- Ties two neighbouring blocks of a plug-together toy car along their sides, so that the row does not sag or come apart when a child presses on it.
- It goes on two parallel studs 65 mm apart: octagons 12.5 mm over the flats at the root, 9.25 mm long, tapering 0.6 degrees a side, with flats square to the line between them.
- A lead may plug into the hollow tip of either stud, so both tips must stay open and not be buried.
- Load: 10 N on the middle of the car, on a 130 mm wheelbase, gives 210 N mm where the next joint starts, 23 mm from the middle, in the plane of the bar.
- Pushed on and pulled off by hand, hundreds of times, at 20 to 80 N a stud.
- 40,000 a year, two to a car.

Open stud tips decide the section: the sockets go right through, and at 7.5 mm thick the bar leaves 1.75 mm of each stud showing.

I mould it in ABS as a shallow tray, 83 x 18 mm, with a 1.4 mm roof and rim. Solid, it would sink and cool slowly. One rib crosses the middle, three run lengthwise, and a 17 mm collar surrounds each socket. Bending in its own plane uses the full 18 mm width: about 220 mm³ of section modulus puts 210 N mm at about 1 MPa. The hand is harder on it. Pulled off by its middle at 80 N a stud, the bar bends across its 7.5 mm thickness: 80 x 32.5 = 2600 N mm. Roof and rim alone have about 38 mm³, which would mean 68 MPa at the rim's open edge, and ABS yields at 40 to 45 MPa. So the three lengthwise ribs run from collar to collar, 1 mm wide and as deep as the rim, which gives about 70 mm³ and 37 MPa. That margin is thin, but only the tightest studs ask for it: bedded in, they let go at 30 to 45 N, or 21 MPa at most.

Each socket grips on four ribs, 1.5 mm wide and 0.05 mm smaller than the stud, with the flats relieved between them. Four narrow lands are quicker to correct in the mould than eight full flats. The taper matches the stud's, and both mouths have a lead-in. A 0.3 mm scallop marks the middle of each long edge.

The part in CadQuery (millimetres):

```python
"""Straight bar."""

from math import radians, tan
import cadquery as cq

PITCH = 65  # capsule to capsule
STUD = 12.5  # over the flats
TIGHT = 0.05  # of a socket's four ribs on a stud; bedded in, it pulls off with 30 to 45 N. The moulds are fitted to 0.02 here
RELIEF, LAND = 0.2, 1.5  # the flats behind the ribs, and the ribs' width
LEAD = 0.4  # lead-in chamfers
RIB = 1
DRAFT = 1
RIB_DRAFT = 0.6  # of ribs, and the self-locking taper of studs and sockets
SOCKET = STUD - TIGHT
BAR_WIDTH, BAR_THICKNESS, BAR_WALL = 18, 7.5, 1.4
SCALLOP, SCALLOP_DEPTH = 3, 0.3  # in the middle of the straight bar's edges
DRAWBAR_COLLAR = 17
SLOPE, TAPER = tan(radians(DRAFT)), tan(radians(RIB_DRAFT))


def octagon(flats, z=0, normal=(0, 0, 1)):
    a = flats / 2
    b = a * tan(radians(22.5))
    corners = [(a, -b), (a, b), (b, a), (-b, a), (-a, b), (-a, -b), (-b, -a), (b, -a)]
    return cq.Workplane(cq.Plane((0, 0, z), (1, 0, 0), normal)).polyline(corners).close()


def socket(flats, depth, through=False, relief=RELIEF):
    """The room of a tapered octagonal socket from z = 0 up, with a lead-in at its mouth and, if it goes through, at its far end. flats: over its ribs."""
    room = octagon(flats).extrude(depth, taper=RIB_DRAFT)
    if relief:
        land = cq.Workplane("XY").box(2 * flats, LAND, depth, centered=(True, True, False))
        room = room.union(
            octagon(flats + relief)
            .extrude(depth, taper=RIB_DRAFT)
            .cut(land)
            .cut(land.rotate((0, 0, 0), (0, 0, 1), 90))
        )
    room = room.union(octagon(flats + 2 * LEAD).extrude(2 * LEAD, taper=45))
    if through:
        room = room.union(
            octagon(flats + 2 * (LEAD - TAPER * depth), depth, (0, 0, -1)).extrude(2 * LEAD, taper=45)
        )
    return room


def bar_pockets(length, width, boss, count, slant=0):
    """Pockets between the two sockets of a bar that lies along x about the origin, with ribs between them. Slanted ribs zigzag, against twisting."""
    sketch = (
        cq.Sketch()
        .rect(length - boss * 0.7, width)
        .push([(-length / 2, 0), (length / 2, 0)])
        .circle(boss / 2, mode="s")
        .reset()
    )
    for k in range(1, count):
        sketch = (
            sketch.push([((length - boss) * (k / count - 0.5), 0)])
            .rect(RIB, 2 * width, angle=slant * (-1) ** k, mode="s")
            .reset()
        )
    return sketch.vertices(">Y or <Y").fillet(0.6).reset()


part = (
    cq.Workplane("XY")
    .slot2D(PITCH + BAR_WIDTH, BAR_WIDTH)
    .extrude(BAR_THICKNESS, taper=DRAFT)
    .faces(">Z")
    .edges()
    .fillet(0.8)
)
pockets = (
    cq.Workplane("XY")
    .placeSketch(bar_pockets(PITCH, BAR_WIDTH - 2 * BAR_WALL, DRAWBAR_COLLAR, 2))
    .extrude(BAR_THICKNESS - BAR_WALL, taper=DRAFT)
)
part = part.cut(pockets)

# lengthwise ribs from collar to collar, for a pull by the bar's middle
rib_height = BAR_THICKNESS - BAR_WALL / 2
ribs = (
    cq.Workplane("YX", origin=(0, 0, rib_height))
    .rarray((BAR_WIDTH - 2 * BAR_WALL + RIB) / 4, 1, 3, 1)
    .rect(RIB + 2 * TAPER * rib_height, PITCH - STUD + 2 * TAPER * rib_height)
    .extrude(rib_height, taper=RIB_DRAFT)
)
part = part.union(ribs)

room = socket(SOCKET, BAR_THICKNESS, through=True)
scallop = cq.Workplane(obj=cq.Solid.makeCone(SCALLOP / 2, SCALLOP / 2 + SLOPE * BAR_THICKNESS, BAR_THICKNESS))
scallop_y = (BAR_WIDTH + SCALLOP) / 2 - SCALLOP_DEPTH
for side in (-1, 1):
    part = part.cut(room.translate((side * PITCH / 2, 0, 0)))
    part = part.cut(scallop.translate((0, side * scallop_y, 0)))

result = part
```
